We need the energy store for a small wind-up toy: about 4 N mm at the winding stem after four turns. 200,000 a year.

It lives in a round pocket of 4.8 mm radius and 2.2 mm depth, between plastic faces. In the middle turns a collar of 2.0 mm radius. The collar has one tooth with a rounded, undercut nose of 0.4 mm radius, which pulls the inner end round when wound. The pocket's wall has eight round notches, 0.4 mm deep with rounded edges. The outer end must hold in a notch up to about 4 N mm and then slip to the next, so that nobody can overwind the toy. Allow for up to 1,800 MPa in the spring as that happens.

It runs indoors with a little grease.

Four turns in so small a pocket call for a long, thin strip. I take 0.1 x 2.0 mm, 322 mm long. It covers 32 mm² of the 60 mm² between collar and wall, so a little under half is left for the coils to move in.

At 4 N mm the bending stress is 4 / (2 x 0.1² / 6) = 1,200 MPa, and it may reach 1,800 as the end slips. Spring steel of 1,400 MPa would take a set, so the strip is hardened and tempered to 2,100 MPa, then coiled and stress-relieved.

Part wound, it has 15 turns. The first half turn lies on the collar, and the rest open out to the wall. The inner end is a hook of 0.45 mm radius through 135 degrees that closes round the nose. The outer end bends out only 45 degrees and ends in a 0.3 mm tail: enough to sit in a notch, shallow enough to slip. The strip's edges are rounded, because they slide on plastic, and 0.2 mm remains across the pocket's depth.

This is its shape in the pocket, not the one to coil it to. Coiled to this one, it would miss the 4 N mm by more than half: only 2.7 turns are left until the coils lie solid, at 200,000 x (2 x 0.1³ / 12) x 2π / 322 = 0.65 N mm each, so 1.8 in all. So the program also lists the free shape to coil it to, by the radius and angle of each half turn. It already gives 2.3 N mm at the 15 turns drawn. That is 1.4 turns into the winding, and the other 2.6 bring it to 4.

With a stiffness of 200,000 x (2 x 0.1³ / 12) = 33.3 N mm², a coil of drawn radius r is set to 1 / (1/r - 2.3/33.3), so 3.0 mm becomes 3.8. The first turn is set to 1.9 mm, so that it grips the collar, and the next half turn to 2.6. The last two turns are set much straighter, from 11 mm to 13 at the end, so that they press the outer end into its notch until the coils are nearly solid.

The model, in CadQuery:

```python
"""Mainspring, drawn part wound in its pocket; it is coiled to FREE_SHAPE. It runs outward against the way it is wound."""

import math

import cadquery as cq

STRIP = 0.1
STRIP_WIDE = 2.0
STRIP_EDGE = 0.04  # the strip comes with rounded edges, which slide on the pocket's plastic faces
COIL_PITCH, COIL_TURNS = 0.18, 15
HOOK_R, INNER_HOOK, OUTER_HOOK, OUTER_TAIL = 0.45, 135, 45, 0.3
COLLAR_R = 2.0
COILS = [COLLAR_R + STRIP / 2 + (k > 1) * k * COIL_PITCH / 2 for k in range(2 * COIL_TURNS + 1)]  # radius at each half turn; the first lies on the collar

# Free shape: each half turn keeps its length, and the hooks stay as they are
STRIP_MODULUS = 200000
STIFFNESS = STRIP_MODULUS * STRIP_WIDE * STRIP**3 / 12  # N mm²
EYE_FREE_R = (1.9, 1.9, 2.6)  # by half turns: the first two grip the collar
COIL_MOMENT = 2.3  # N mm in the coils at the 15 turns drawn
BRIDLE_MOMENT, BRIDLE_HALVES = 4.5, 4  # the last two turns are set straighter, and press the outer end into its notch
POCKET_R = [(start + end) / 2 for start, end in zip(COILS, COILS[1:])]  # radius of each half turn in the pocket
FREE_R = [*EYE_FREE_R,
          *[1 / (1 / r - COIL_MOMENT / STIFFNESS) for r in POCKET_R[len(EYE_FREE_R):-BRIDLE_HALVES]],
          *[1 / (1 / r - BRIDLE_MOMENT / STIFFNESS) for r in POCKET_R[-BRIDLE_HALVES:]]]
FREE_SHAPE = [(free, 180 * r / free) for r, free in zip(POCKET_R, FREE_R)]  # radius and angle of each arc to coil, from the inner hook outward


def hook_point(center_x, angle):
    """Point at an angle on the hook centred at center_x."""
    a = math.radians(angle)
    return center_x + HOOK_R * math.cos(a), HOOK_R * math.sin(a)


inner_x = COILS[0] - HOOK_R
outer_x = COILS[-1] + HOOK_R
inner_end = hook_point(inner_x, INNER_HOOK)

path = (
    cq.Workplane("XY")
    .moveTo(*inner_end)
    .threePointArc(hook_point(inner_x, INNER_HOOK / 2), (COILS[0], 0))
)
for k, (start, end) in enumerate(zip(COILS, COILS[1:])):
    side = (-1) ** k
    path = path.threePointArc(((start - end) / 2 * side, -(start + end) / 2 * side), (-end * side, 0))
path = (
    path.threePointArc(hook_point(outer_x, 180 + OUTER_HOOK / 2), hook_point(outer_x, 180 + OUTER_HOOK))
    .polarLine(OUTER_TAIL, OUTER_HOOK - 90)
    .wire()
)

heading = math.radians(INNER_HOOK - 90)
section = cq.Plane(
    origin=(*inner_end, 0),
    xDir=(0, 0, 1),
    normal=(math.cos(heading), math.sin(heading), 0),
)
strip = cq.Sketch().rect(STRIP_WIDE, STRIP).vertices().fillet(STRIP_EDGE).reset()

result = cq.Workplane(section).placeSketch(strip).sweep(path, transition="transformed")
```
